Inside a gripper's head a crank turns each jaw's link. Datum: the crank's axis, midway between the head's walls.

- Bushes of 10 mm bore lie from 6.6 to 12.6 mm on each side.
- The drive shaft is 6 mm round with two flats 4.2 mm apart. It runs right through and is pressed in without play. Its flats stand 4.2° off square to the crank's line, their upper ends leaning away from the crank pin.
- The link's cheeks, 27.3 mm apart, straddle the head and need centring.
- The crank pin is 4 mm, 29 mm from the axis. It carries a 7 mm bronze block in a crosshead wing 7 mm thick.
- A 6 mm pin crosses the space 14 mm towards the crank pin and 5.5 mm above the axis. The crank swings from 35° above level to 25° below.

The block's load is 281 N, or 563 N when one jaw touches alone. Yearly need: 600.

A shaft with flats cannot run in a bush, so the lever brings its own journals, 10 mm across and 27.2 mm over their ends. Those ends also centre the link, with 0.05 mm on each side. The piece is milled from heat-treated 42CrMo4, broached, and both journals are ground in one holding.

A straight arm would strike the 6 mm pin. The arm is therefore bowed below it and clears it by 0.9 mm at the top of the swing. It is 6.5 mm wide and 13 mm thick. The fork is 7.6 mm wide; its two 2.7 mm cheeks bend most when the lever is fully down, at 563 × 13.8 / 38 mm³ = 204 MPa at the root.

The journals are drilled out to 6.6 mm, 7.1 mm deep. Only the arm is then broached, over about 12.6 mm, and the drill's point leads the shaft in. At 8.2 N m the flats' edges see 1.5 × 8,160 / (2.14² × 12.6) = 212 MPa, and twice that when one jaw touches alone.

The part in CadQuery (millimetres):

```python
"""Lever. One piece with its two journals, so that the head's bushes hold it in line for the drive shaft."""

from math import asin, degrees, hypot
import cadquery as cq

LEAD = 0.3  # lead-in of seats and holes
TIGHT = 0.02  # interference of pressed pins
JAW_STROKE = 140
LINK_L = 74
INNER_X = 23.5
LIP = 9.5  # from the inner jaw pin to the lip that closes on the middle
OPEN = degrees(asin((JAW_STROKE / 2 + LIP - INNER_X) / LINK_L))
LEVER_L, LEVER_UP = 29, 35  # above level when open; it lies nearer level when shut, where the grip is least
HEAD_D = 26
FLANGE_T, END_PLAY = 0.5, 0.3  # thrust faces under the cheeks
ROOT_GAP = HEAD_D + 2 * FLANGE_T + END_PLAY
PIN_D, KEY_AF = 6, 4.2
KEY_TURN = -10  # of the flats, from the line through the link's two pins
JOURNAL_D = 10
LEVER_T, LEVER_HUB, LEVER_EYE, LEVER_W, LEVER_BOW, LEVER_BLEND = 13, 13, 8.4, 6.5, 4.5, 3.2
LEVER_R = hypot(LEVER_L / 2, LEVER_BOW)
HUB_L = ROOT_GAP - 0.1  # over both journals, whose ends centre the outer link
HUB_BORE, HUB_BORE_L = PIN_D + 2 * LEAD, (HUB_L - LEVER_T) / 2  # the journals stand clear of the drive shaft, so that only the arm is broached
FORK_GAP, FORK_ROOT = 7.6, 18.5
LEVER_KEY_TURN = OPEN + KEY_TURN - LEVER_UP
CRANK_PIN_D = 4


def sunk(x, mouth, d, depth, point=0.0, lead=LEAD):
    """Holes with a lead-in."""
    hole = (
        cq.Workplane("XY")
        .polyline([
            (0, mouth),
            (d / 2 + lead, mouth),
            (d / 2, mouth - lead),
            (d / 2, mouth - depth),
            (0, mouth - depth - point),
        ])
        .close()
        .revolve(360, (0, 0, 0), (0, 1, 0))
    )
    return hole.union(hole.mirror("XZ")).translate((x, 0, 0))


def key_shaft(turn=0.0, d=PIN_D, af=KEY_AF):
    """The drive shaft's section: round, with two flats."""
    return (
        cq.Workplane("XZ")
        .circle(d / 2)
        .extrude(HUB_L, both=True)
        .intersect(cq.Workplane("XY").box(af, 3 * HUB_L, 2 * d))
        .rotate((0, 0, 0), (0, 1, 0), turn)
    )


def lever_arm():
    """The lever points to -x and is cranked down, to pass under the inner pivot pin."""
    centre = (-LEVER_L / 2, LEVER_BOW)
    arm = (
        cq.Workplane("XZ")
        .center(*centre)
        .circle(LEVER_R + LEVER_W / 2)
        .circle(LEVER_R - LEVER_W / 2)
        .extrude(LEVER_T / 2, both=True)
    )
    upper = cq.Workplane("XY").box(2 * LEVER_L, 2 * LEVER_T, LEVER_L, centered=(True, True, False))
    hub = cq.Workplane("XZ").circle(LEVER_HUB / 2).extrude(LEVER_T / 2, both=True)
    eye = cq.Workplane("XZ").center(-LEVER_L, 0).circle(LEVER_EYE / 2).extrude(LEVER_T / 2, both=True)
    arm = arm.cut(upper.translate((centre[0], 0, 0))).union(hub).union(eye)
    necks = [(1, -LEVER_HUB / 2), (-LEVER_HUB / 2, -3), (-LEVER_L + LEVER_EYE / 2, -1), (-LEVER_L - 2, -LEVER_EYE / 2)]
    edges = [arm.edges("|Y").edges(cq.NearestToPointSelector((x, 0, z))).val() for x, z in necks]
    return arm.newObject(edges).fillet(LEVER_BLEND)


journals = cq.Workplane("XZ").circle(JOURNAL_D / 2).extrude(HUB_L / 2, both=True)
lever = lever_arm().union(journals)
lever = lever.faces("<Y or >Y").edges().chamfer(LEAD)
lever = lever.cut(key_shaft(LEVER_KEY_TURN))
# The drill's point is the lead-in of the shaft's seat
lever = lever.cut(sunk(0, HUB_L / 2, HUB_BORE, HUB_BORE_L, point=0.3 * HUB_BORE))
fork = cq.Workplane("XY").box(LEVER_L, FORK_GAP, 2 * LEVER_L)
lever = lever.cut(fork.translate((-FORK_ROOT - LEVER_L / 2, 0, 0)))
lever = lever.cut(sunk(-LEVER_L, LEVER_T / 2, CRANK_PIN_D - TIGHT, LEVER_T / 2))

result = lever
```
